Inside the dry pod of a pool cleaner, two straps hold a 0.3 kg battery pack down on a foam pad, whichever way up the machine is carried. Measured from the top of the two bosses that a strap stands on, midway between them, the pack is 72 mm long and its top is 12.4 mm up when the 2 mm pad under it is squeezed to 1.4 mm; the bosses are 6.4 mm across, have holes for 2.9 mm screws at ±42.6 mm, and the pod's wall begins at ±48 mm. Allow 20 N upward on each strap, for knocks and the foam's push together, and 100,000 straps a year.

The strap never meets water or sun, so plain ABS will do, injection moulded as a flat-topped bridge with two feet. Its underside is 12.4 mm above the bosses. On the unsqueezed pad the pack's top is 13 mm up, so the strap touches it 0.6 mm before the feet seat. The screws squeeze the foam by that much, which keeps the pack from rattling and takes up its tolerance.

The legs stand 0.5 mm clear of the pack's ends. The bridge is 10 mm wide and 2.3 mm thick. With 20 N spread along its 73 mm span, the bending stress is 20 × 73 / 8 / 8.8 = 21 MPa, about half of what ABS bears.

Each foot reaches to 46.2 mm, inside the pod's wall, and leaves the 5.5 mm screw head 0.75 mm clear of the leg. The piece is drawn along its width and parted in the middle, so the bridge's section needs no undercut; two pins slide out of the screw holes.

The model, in FreeCAD:

```python
"""Battery strap. Holds the battery down on its pad; the feet stand on z = 0."""

from math import radians, sin, tan
import FreeCAD as App
import Part
from FreeCAD import Vector

BORE_DRAFT = 0.7
CLEAR_D = 3.2
CELL_D = 19
PACK_L = 72
PACK_Z = 74.7
PACK_PLAY = 0.5
STRAP_W = 10
STRAP_T = 2.3
STRAP_SCREW_Y = 42.6
STRAP_FOOT_Z = 81.3
STRAP_TOE = STRAP_SCREW_Y + 3.6


def section(outline, x, inset, radius):
    """The outline at x, drawn in by inset, with its two highest corners rounded."""
    normal = Vector(1, 0, 0)
    count = len(outline)
    corners = []
    for i, p in enumerate(outline):
        a = (p - outline[i - 1]).normalize()
        b = (outline[(i + 1) % count] - p).normalize()
        inward = normal.cross(a) + normal.cross(b)
        corners.append(p + inward * (inset / (1 + a.dot(b))) + Vector(x, 0, 0))

    high = max(p.z for p in outline)
    r = radius - inset
    edges = []
    start = last = corners[0]
    for i in range(1, count):
        c = corners[i]
        if outline[i].z < high - 1e-6:
            edges.append(Part.LineSegment(last, c).toShape())
            last = c
            continue
        u = (corners[i - 1] - c).normalize()
        v = (corners[(i + 1) % count] - c).normalize()
        angle = u.getAngle(v)
        reach = r / tan(angle / 2)
        first, end = c + u * reach, c + v * reach
        middle = c + (u + v).normalize() * (r / sin(angle / 2) - r)
        edges.append(Part.LineSegment(last, first).toShape())
        edges.append(Part.Arc(first, middle, end).toShape())
        last = end
    edges.append(Part.LineSegment(last, start).toShape())
    return Part.Wire(edges)


def paired(*spots):
    """Each spot, and its twin on the other side of the centre."""
    return [(s * x, s * y) for x, y in spots for s in (1, -1)]


top, leg, toe = PACK_Z + CELL_D - STRAP_FOOT_Z, PACK_L / 2 + PACK_PLAY, STRAP_TOE
half = [(leg, top), (leg + 0.3, 0), (toe, 0), (toe, STRAP_T), (leg + STRAP_T + 0.3, STRAP_T), (leg + STRAP_T, top + STRAP_T)]
outline = [Vector(0, y, z) for y, z in half + [(-y, z) for y, z in half[::-1]]]

# widest at x = 0, narrowing towards both sides
inset = STRAP_W / 2 * tan(radians(BORE_DRAFT))
side = Part.makeLoft([section(outline, 0, 0, 2), section(outline, STRAP_W / 2, inset, 2)], True, True)
strap = side.fuse(side.mirror(Vector(0, 0, 0), Vector(1, 0, 0))).removeSplitter()

for x, y in paired((0, STRAP_SCREW_Y)):
    strap = strap.cut(Part.makeCylinder(CLEAR_D / 2, STRAP_T + 2, Vector(x, y, -1)))

result = strap
Part.show(result)
```
